Sixteen guide rollers keep a cart on its rails, and each needs a piece that seats its bearing, 20 mm in bore, 25 mm high and with side washers of 37 mm, under a flat steel foot. The foot's underside is the datum: the bearing's upper face must stand 6 mm below it, and an M10 bolt of class 8.8, tightened to 48 N m, passes up through a washer, the bearing and an 11 mm wide slot in the foot, along which the roller is set sideways. The rail pushes the roller with about 1 kN, some 25 mm below the datum, in dust and chips, and 480 pieces are needed a year.

Nothing but clamping holds the roller's place along the slot, so the bolt's whole force must pass through the bearing's inner ring. 48 N m in M10 gives about 48/(0.2 x 0.01) = 24 kN. At a friction of 0.15 that resists 3.6 kN, against a push of 1 kN.

I turn the bush from C45 bar. Its 36 mm flange bridges the 11 mm slot and is 6 mm thick, which sets the bearing's height. Its nose, 19.96 mm across, fits the 20 mm bore. The nose is 24.5 mm long and ends 0.5 mm inside the bearing; if it came through, the washer would clamp the nose and leave the ring loose.

The 10.5 mm bore passes the bolt, and 0.5 mm chamfers ease the bearing on.

The part in build123d (millimetres):

```python
"""Roller bush, drawn upside down: z runs down from the foot's underside. Its broad face, on z = 0, bridges the slot; its nose carries the roller."""

from build123d import *

BOX_BOTTOM = 85
FIT = 0.02
ROLLER_BORE = 20
ROLLER_H = 25
ROLLER_BOTTOM = 54
BUSH_D, BUSH_BORE, BUSH_T = 36, 10.5, BOX_BOTTOM - ROLLER_BOTTOM - ROLLER_H
BUSH_H = BUSH_T + ROLLER_H - 0.5


def half_section(points):
    """The face that a round piece is revolved from: (radius, z) corners."""
    with BuildSketch(Plane.XZ) as section:
        Polygon(*points, align=None)
    return section.sketch


r, nose, bore = BUSH_D / 2, ROLLER_BORE / 2 - FIT, BUSH_BORE / 2
with BuildPart() as bush:
    revolve(half_section([(bore, 0), (r, 0), (r, BUSH_T - 0.5), (r - 0.5, BUSH_T), (nose, BUSH_T), (nose, BUSH_H - 0.5), (nose - 0.5, BUSH_H), (bore, BUSH_H)]))

result = bush.part
```
